Design the star point of a three-phase motor winding: one bare conductor that ties six coil ends together. Nothing leaves it to the outside.

It lies in a moulded groove at radius 51 about the motor axis, 1.6 wide with walls 3 high; heights count from the groove's floor. Seen along the positive angle from +X, leads of 0.7 wire rise at 75° (phase U), 105° (V), 195° (W), 225° (U), 315° (V) and 345° (W), each 0.45 beside its line. Every lead carries 3.45 A continuous and 8.5 A peak.

A pair of electrodes fuses the joints and needs 4 mm free above the walls. The housing begins 15 above the floor. We make 60,000 motors a year with one of these in each.

The order of the leads keeps the currents small. Counting from either end, each group of three holds U, V and W, whose currents sum to zero. No stretch of the ring therefore carries more than one lead's 3.45 A.

Copper wire of 1.4 mm, chosen to fit the 1.6 groove, has 1.54 mm² and runs at 2.2 A/mm². It is bent on a wire bender, with no scrap to speak of.

The wire covers 288°, from 9° beyond the lead at 345° round to 9° beyond the one at 75°. The remaining 72° have nothing to connect and stay open.

Six hooks rise from the groove, one for each lead. Their legs leave 1.6 between them, so a 0.7 lead can enter and lie against one leg. The hooks' undersides are 7 above the floor, which gives the electrodes their 4 mm over the walls.

The model, in OpenSCAD:

```openscad
// Star ring. Z = 0 is the centre line of the wire in the groove, 0.7 above the groove's floor.

$fn = 96;

TEETH = 12;
FIRST_TOOTH = 45;
BUS = [51, [10, 9, 6, 5, 2, 1]];  // radius, teeth in the order of the wire
BUS_WIRE = 1.4;
BUS_BEND = 1.5;
BUS_OVERRUN = 9;
HOOK_H = 7;

TOOTH_PITCH = 360 / TEETH;
TOOTH_ANGLES = [for (k = [0 : TEETH - 1]) FIRST_TOOTH + k * TOOTH_PITCH];

r = BUS[0];
teeth = BUS[1];
foot = atan(BUS_BEND / r);
bend_step = 360 / $fn;
ring_step = 1;

function polar(r, angle, z = 0) = [r * cos(angle), r * sin(angle), z];

// The wire runs clockwise, square to the radius at angle, and climbs at pitch.
// This is the direction square to both the wire and that radius.
function normal(angle, pitch) =
    [-sin(pitch) * sin(angle), sin(pitch) * cos(angle), cos(pitch)];

// Stations along the centre line: [point, angle, pitch]
function on_ring(angle) = [polar(r, angle), angle, 0];

// Stations between two angles, without the ends
function ring(start, end) =
    let (n = ceil((start - end) / ring_step))
    [for (k = [1 : n - 1]) on_ring(start + (end - start) * k / n)];

// side is -1 for a bend upwards, 1 for a bend downwards
function bend(centre, angle, start, end, side) =
    let (n = round(abs(end - start) / bend_step))
    [for (k = [0 : n])
        let (pitch = start + (end - start) * k / n)
        [centre + side * BUS_BEND * normal(angle, pitch), angle, pitch]];

// At each of its coils the ring rises 4 clear of the groove's walls in a hook,
// which a pair of electrodes fuses on the lead; drawn open
function hook(angle) = concat(
    bend(polar(r, angle + 2 * foot, BUS_BEND), angle + 2 * foot, 0, 90, -1),
    bend(polar(r, angle, HOOK_H - BUS_BEND), angle, 90, -90, 1),
    bend(polar(r, angle - 2 * foot, BUS_BEND), angle - 2 * foot, -90, 0, -1)
);

// The wire's centre line
function bus_path() =
    let (
        last = len(teeth) - 1,
        start = TOOTH_ANGLES[teeth[0]] + BUS_OVERRUN,
        end = TOOTH_ANGLES[teeth[last]] - BUS_OVERRUN
    )
    [
        on_ring(start),
        for (i = [0 : last])
            let (
                angle = TOOTH_ANGLES[teeth[i]],
                from = i == 0 ? start : TOOTH_ANGLES[teeth[i - 1]] - 2 * foot
            )
            each concat(ring(from, angle + 2 * foot), hook(angle)),
        each ring(TOOTH_ANGLES[teeth[last]] - 2 * foot, end),
        on_ring(end)
    ];

// A round wire along the stations of a path
module wire(path, d) {
    n = $fn;
    last = len(path) - 1;

    points = [
        for (s = path, j = [0 : n - 1])
            let (t = 360 * j / n)
            s[0] + d / 2 * (cos(t) * polar(1, s[1]) + sin(t) * normal(s[1], s[2]))
    ];
    sides = [
        for (i = [0 : last - 1], j = [0 : n - 1])
            let (
                a = i * n + j,
                b = i * n + (j + 1) % n
            )
            each [[b, a, a + n], [b, a + n, b + n]]
    ];
    ends = [
        [for (j = [0 : n - 1]) j],
        [for (j = [n - 1 : -1 : 0]) last * n + j]
    ];

    polyhedron(points = points, faces = concat(sides, ends), convexity = 10);
}

wire(bus_path(), BUS_WIRE);
```
